Design the cushion inside the hip belt of a load-carrying exoskeleton.

Datum: the belt's middle line, 60 mm above the hip joints; heights from the belt's mid-height.

- It is bonded to the inside of a flexible shell 105 mm high. The shell's inner faces are 326.5 mm apart at the sides, 123 mm ahead and 134 mm behind, with corner radii of 83 mm in front and 73 mm at the rear.
- In front the shell's ends slide over each other, up to 76 mm from the middle.
- Four M5 bolts, with 10 mm washers and heads 3.8 mm proud in all, stand inside the shell at mid-height. The frame can be widened by up to 30 mm at each side. The rear pair then moves from 50 to 80 mm off the middle, and the shell is drawn back round the corners by as much: the side pair stays abreast of the hip joints, but sits from 0 to 30 mm further forward on the shell.
- The wearer must not feel the bolts.
- It presses on him with up to about 300 N, all day, over clothing.
- 20 a year.

Comfort here means spreading 300 N and keeping the bolt heads off the hips. One strip of 8 mm foam does both. It covers the shell's full 105 mm height; the front quarters alone offer some 16,400 mm² facing the pull, which is about 18 kPa on the narrowest frame. On the widest, the shell is drawn back and the pad's ends stand about 135 mm from the middle; some 10,800 mm² is left, which is about 28 kPa. Comfort must be judged there.

The strip is cut flat, about 854 mm long at mid-thickness, and laid round the shell as it is bonded. No mould is needed.

It stops 77 mm from the middle on each side, just clear of the sliding ends, so that the belt can be tightened without rucking the foam.

Each bolt has a slot 14 mm wide and 44 mm long. That clears the 10 mm washer over its whole 30 mm of adjustment, so one pad serves every frame width. The heads lie about 4 mm below the foam's free face. They stay below it only if the foam is firm: at 28 kPa it may give by half its thickness at most, and upholstery foam gives more. Order closed-cell polyethylene foam of about 45 kg/m³, which gives by a quarter at some 50 kPa.

CAD program (CadQuery, mm):

```python
"""Belt pad. The origin is at mid-height on the outer face of its left front end, 77 mm from the belt's middle; X is to the wearer's left, Y down and Z rearward."""

import cadquery as cq

FRAME_HALF_WIDTH = 186
FRAME_HALF_DEPTH = 160
SIDE_BOLTS = (26, 46)
REAR_BOLTS = (24, 24 + 2 * SIDE_BOLTS[0])
WIDTH_SETTINGS = (0, 15, 30)  # added at each side: 310, 340 or 370 across the inside of the belt
BACK_THICK = 4.76
BRACKET_THICK = 2.66
BRACKET_JOG = 15
BRACKET_STANDOFF = 1.6  # washers under the side brackets keep the belt clear of the swivelling hips
WEBBING, BELT_SHELL, PADDING = 1.5, 2, 8
BELT_HEIGHT = 105
BELT_FRONT = 125
BELT_PAD_GAP = 77
BELT_BENDS = (85, 75)  # front and rear
BACK_FACE = FRAME_HALF_DEPTH - BACK_THICK
BELT_INSET = BRACKET_JOG + BRACKET_THICK + WEBBING
BELT_SIDE, BELT_REAR = FRAME_HALF_WIDTH - BRACKET_STANDOFF - BELT_INSET, BACK_FACE - BELT_INSET


def waist_block(inset):
    """A solid block round the waist, with its faces inset from the shell's outside."""
    front, rear = BELT_BENDS
    return (
        cq.Workplane("XY")
        .box(2 * (BELT_SIDE - inset), BELT_HEIGHT, BELT_FRONT + BELT_REAR - 2 * inset)
        .edges("|Y and <Z").fillet(front - inset)
        .edges("|Y and >Z").fillet(rear - inset)
        .translate((-BELT_PAD_GAP, 0, (BELT_FRONT + BELT_REAR) / 2 - BELT_SHELL))
    )


gap = BELT_PAD_GAP
inset = BELT_SHELL
hole_width = 14
hole_travel = WIDTH_SETTINGS[-1]
hole_length = hole_travel + hole_width

# the padding, open at the front
layer = waist_block(inset).cut(waist_block(inset + PADDING))
layer = layer.cut(cq.Workplane("XY").box(2 * gap, 2 * BELT_HEIGHT, 4 * PADDING).translate((-gap, 0, 0)))

# slots through both sides
side_holes = (
    cq.Workplane("YZ", origin=(-gap, 0, BELT_FRONT - inset - hole_travel / 2))
    .slot2D(hole_length, hole_width, 90)
    .extrude(FRAME_HALF_WIDTH, both=True)
)

# slots through the rear
rear_reach = sum(REAR_BOLTS) / 2 + hole_travel / 2
rear_holes = (
    cq.Workplane("XY", origin=(-gap, 0, BELT_FRONT))
    .pushPoints([(-rear_reach, 0), (rear_reach, 0)])
    .slot2D(hole_length, hole_width)
    .extrude(FRAME_HALF_DEPTH)
)

result = layer.cut(side_holes).cut(rear_holes)
```
